- Loop that holds down the loose tail of a wrist strap.
- It rides on the short strap, which is up to 16.7 mm wide and 1.6 mm thick where the loop sits. The tail on top is 15.8 mm wide and 1.6 mm thick.
- To get there it slides over the strap's buckle end, 15.8 mm wide and 3.8 mm thick, before the buckle is fitted.
- It has about 5 mm of travel along the strap.
- Handled daily with wet or cold fingers; sweat, sun and salt water, -20 to 60 °C.
- 100,000 a year.

The thickest thing that passes through is the strap's buckle end, at 3.8 mm, so the passage is 4.0 mm high. Two straps together take 3.2 mm, which leaves room to feed the tail. The passage is 17.4 mm wide, 0.7 mm more than the strap at its widest here.

TPU gives a little when the tail is pushed in, and is kind to the skin. The loop is injection moulded and parted at half its height; a slide along the strap's direction forms the passage. Each side rises 0.15 mm to a seam at that height, which gives the draft.

Walls are 1.1 mm and the loop is 10.5 mm long. Outer corners are rounded and the end rims chamfered by 0.3 mm. The wall toward the wrist has a 12.5 × 2.6 mm slot, and one side has a small dimple.

The part in CadQuery (millimetres):

```python
"""Keeper. The straps pass along y; the wrist is toward +z."""

import cadquery as cq

MARK_DEPTH = 0.25
KEEPER_L = 10.5
KEEPER_W = 17.4
KEEPER_H = 4
KEEPER_T = 1.1
KEEPER_SLOT, KEEPER_EDGE, KEEPER_SEAM, DIMPLE_R = (12.5, 2.6), 0.3, 0.15, 0.7

# each side rises to a seam
x, z = KEEPER_W / 2 + KEEPER_T, KEEPER_H / 2 + KEEPER_T
keeper = (
    cq.Workplane("XZ")
    .polyline([
        (x, 0), (x - KEEPER_SEAM, z), (KEEPER_SEAM - x, z),
        (-x, 0), (KEEPER_SEAM - x, -z), (x - KEEPER_SEAM, -z),
    ])
    .close()
    .extrude(KEEPER_L / 2, both=True)
    .edges("|Y").edges(">Z or <Z").fillet(KEEPER_T)
    .faces("|Y").edges().chamfer(KEEPER_EDGE)
)
opening = cq.Workplane("XY").box(KEEPER_W, KEEPER_L, KEEPER_H).edges("|Y").fillet(KEEPER_EDGE)

# the dimple in one side
dimple = cq.Workplane("YZ", origin=(-x, 0, 0)).circle(DIMPLE_R).extrude(MARK_DEPTH, taper=45)

slot = cq.Workplane("XY").slot2D(*KEEPER_SLOT).extrude(KEEPER_H)

result = keeper.cut(opening).cut(dimple).cut(slot)
```
